In a hollow robot joint, wires pass through a motor shaft that spins at 1,500 rpm. This part keeps them off the shaft and carries the joint's output encoder ring. Distances run inward from the joint's output face.

- Fast in the output flange: a 14.98 mm seat, from 2 to 8.5 mm.
- Runs in the 15 mm bore of a 6802 bearing, from 23.7 to 28.7 mm. The bearing must slide on from the inner end.
- Passes through the shaft's 16 mm bore, from 29.2 to 96.5 mm, without touching.
- Carries an encoder ring of 14.64 mm bore and 7 mm length, which needs a stop at 97.1 mm.
- Passes a plastic liner of 12.7 mm outside diameter.
- Turns slowly with the output; carries no drive torque.
- 120 a year.

The liner and the spinning shaft leave a ring between 12.7 and 16 mm. I use a 13 mm bore and a 15 mm outside, which gives a 1 mm wall and 0.5 mm of air to the shaft all round.

The same 15 mm serves the press seat and the bearing, so one ground diameter runs from the flange to the encoder. There it steps down to 14.6 mm. The 0.2 mm shoulder places the ring, and the 7.5 mm tail holds its full length. The step goes down rather than up, so the bearing slides on from that end.

I turn it from stainless tube and grind the outside. Stainless 304 needs no coating, which would change the fits. The total length is 102.6 mm, and small chamfers at both ends of the outside lead it into the flange and the ring.

The model, in build123d:

```python
"""Cable tube 20. The joint's output face lies at z = 24.5, and z falls toward the inner end."""

import math
from types import SimpleNamespace
from build123d import *

LEAD_IN = 0.5
TUBE_D, TUBE_TAIL_D, TUBE_BORE, TUBE_LIP = 15, 14.6, 13, 1.5
INPUT_BEARING = (20, 32, 7)  # 6804
PRELOAD_ROOM = 1.3
WEB = 6
CAN_FLANGE = 6
CAN_WALL = 3
CAN_BACK = 9.5
FLANGE_T = 6
FLANGE_PILOT = 4
WAVE_SEAT = 6
WINDING = (4.5, 3.5)  # heads, front and rear
BRAKE_L = 11
BRAKE_SPIGOT = 1
NUT_T = 3
READER_POST = 3
BOARD_T = 1.6
LINER_T = 0.5
MAGNET_RING_T = 2
RING_HUB_L = 5


def drive_size(**given):
    """The sizes of one drive, and the levels that follow from them."""
    s = SimpleNamespace(**given)
    s.mount_pcd, s.can_d, s.spigot_d = s.bearing_d - 7, s.stator_d + 2 * CAN_WALL, s.bearing_d - 13
    s.flange_d, s.pin_r, s.shield_d, s.plug_d = s.race_d - 1, s.link_pcd / 2 - 6, s.stator_d + 2, math.ceil(s.cup_d + 1)
    s.flange_z = s.bearing_w + 1
    s.out_z, s.boss_z = s.flange_z + FLANGE_T, s.flange_z - FLANGE_PILOT
    s.gear_z = s.boss_z - s.cup_l
    s.web_z = s.gear_z - WEB
    s.head_z, s.step_z = s.web_z + 29.5, s.web_z - CAN_FLANGE
    s.wave_z, s.spring_z = s.gear_z + 0.8, s.gear_z - 5.2 - PRELOAD_ROOM
    s.front_nut_z, s.nose_z = s.wave_z + WAVE_SEAT, s.spring_z - INPUT_BEARING[2]
    s.steady_z = s.front_nut_z + NUT_T + 0.5
    s.stack_z = s.nose_z - 0.5
    s.floor_z = s.stack_z - s.stack - WINDING[1] - 0.5
    s.back_z = s.floor_z - CAN_BACK
    s.rear_z, s.rear_nut_z = s.back_z + BRAKE_SPIGOT, s.back_z - BRAKE_L - MAGNET_RING_T
    s.reader_z = s.back_z - BRAKE_L - READER_POST - BOARD_T
    s.ring_z = s.reader_z - 1
    s.tail_z = s.ring_z - MAGNET_RING_T - RING_HUB_L - LEAD_IN
    s.link_angles = [a for a in ((k + 0.5) * 360 / s.link_holes for k in range(s.link_holes)) if a not in s.flange_angles]
    return s


SHOULDER = drive_size(
    name="Shoulder", size=20, barrel_d=115, end_d=109, bend=80, roll=132, neck=0, cap_d=104, pillar=100, hub_d=110, wall=5,
    bearing_d=90, bearing_bore=54, bearing_w=17.5, race_d=72, link_pcd=62, link_holes=16, flange_angles=(78.75, 258.75),
    cup_d=50.8, cup_l=29, gear_d=70, gear_w=7.5, gear_pcd=62, gear_screws=16, gear_screw_l=12, boss_d=37, boss_pcd=28, boss_m=5, boss_screws=8,
    stator_d=70, stator_bore=42, stack=14, rated=49, peak=107, motor_nm=0.9, brake_nm=1)


def turned(profile):
    """Revolves a half section of (radius, z) about Z."""
    with BuildSketch(Plane.XZ) as half:
        with BuildLine():
            Polyline(*profile, close=True)
        make_face()
    revolve(half.sketch, Axis.Z)


def broken(profile):
    """A half section whose corners marked (radius, z, size) are chamfered."""
    out = []
    for before, here, after in zip(profile[-1:] + profile[:-1], profile, profile[1:] + profile[:1]):
        for other in (before, after) if len(here) > 2 else (None,):
            f = here[2] / math.dist(here[:2], other[:2]) if other else 0
            out.append(tuple(round(p + (q - p) * f, 4) for p, q in zip(here[:2], other or here)))
    return out


def cable_tube_profile(s, stock=0.0):
    """The output's encoder ring stands against the step near its tail. With stock: as turned, before it is ground."""
    out, top = TUBE_D / 2 + stock, s.out_z - TUBE_LIP - LINER_T
    return broken([(TUBE_BORE / 2, top), (out, top, 0.3 + stock), (out, s.ring_z), (TUBE_TAIL_D / 2, s.ring_z), (TUBE_TAIL_D / 2, s.tail_z, 0.3), (TUBE_BORE / 2, s.tail_z)])


s = SHOULDER

with BuildPart() as tube:
    turned(cable_tube_profile(s))

result = tube.part
```
